A long TV cabinet rests on two steel rails, and a fifth leg props them halfway. This part links the three. It lies across the cabinet, between the long rails, whose inner faces are 310 mm apart.

From each of those faces a 15 mm square lug points inward, 50 mm long. It has two M6 threads running vertically, 15 and 35 mm from its root. The lug's underside is 2 mm above the underside of the long rail, and the long rails are 20 mm high. Bolts come from below. The long rails are brought up from either side, so the lugs must slide into place lengthwise.

The leg, 20 mm square, is welded under the middle and pushes up with as much as 750 N. The case's flat bottom lies directly on top, level with the long rails. 800 a year.

The lugs have to slide in lengthwise, so the part is a tube: 20 x 20 mm steel with a 2 mm wall. Its 16 mm bore takes the 15 mm lugs with 1 mm of play. Its height matches the long rails, so the case lies flat on all of them.

The leg's 750 N splits between the two ends. At the leg's face that gives 375 × 145 = 54,000 Nmm, and with a section modulus of about 740 mm³ some 73 MPa. Mild steel yields at 235.

The tube is sawn square to 310 mm and butts on both long rails, which sets their spacing. A jig drills two 6.6 mm holes at each end, 15 and 35 mm in, through the lower wall only. The top stays smooth under the case, and the bolts pull the lower wall against the lug. The rail is powder coated after the leg is welded on.

The part in OpenSCAD (millimetres):

```openscad
// Centre rail.

$fn = 96;

TUBE = 20;
LEG_Y = 165;
WALL = 2;
TUBE_R = 2.5;
CROSS_RAIL_L = 2 * LEG_Y - TUBE;
M6_CLEAR = 6.6;
LUG_BOLTS = [15, 35];
BOTH = [-1, 1];
eps = 0.01;

// Cutters for round holes, from z = 0 downwards. From the tube's mid-height they pass the lower wall only.
module bore(points, d, deep) {
    for (p = points)
        translate([p[0], p[1], -deep - eps])
            cylinder(h = deep + eps, d = d);
}

module rounded_square(size, r) {
    offset(r = r)
        offset(delta = -r)
            square(size, center = true);
}

// Square steel tube along x, about its middle.
module tube(length) {
    inner = TUBE - 2 * WALL;
    rotate([90, 0, 90])
        linear_extrude(height = length, center = true)
            difference() {
                rounded_square(TUBE, TUBE_R);
                rounded_square(inner, TUBE_R - WALL);
            }
}

function lug_holes(length) =
    [for (s = BOTH, x = LUG_BOLTS) [s * (length / 2 - x), 0]];

module rail() {
    difference() {
        tube(CROSS_RAIL_L);
        bore(lug_holes(CROSS_RAIL_L), M6_CLEAR, TUBE / 2);
    }
}

rail();
```
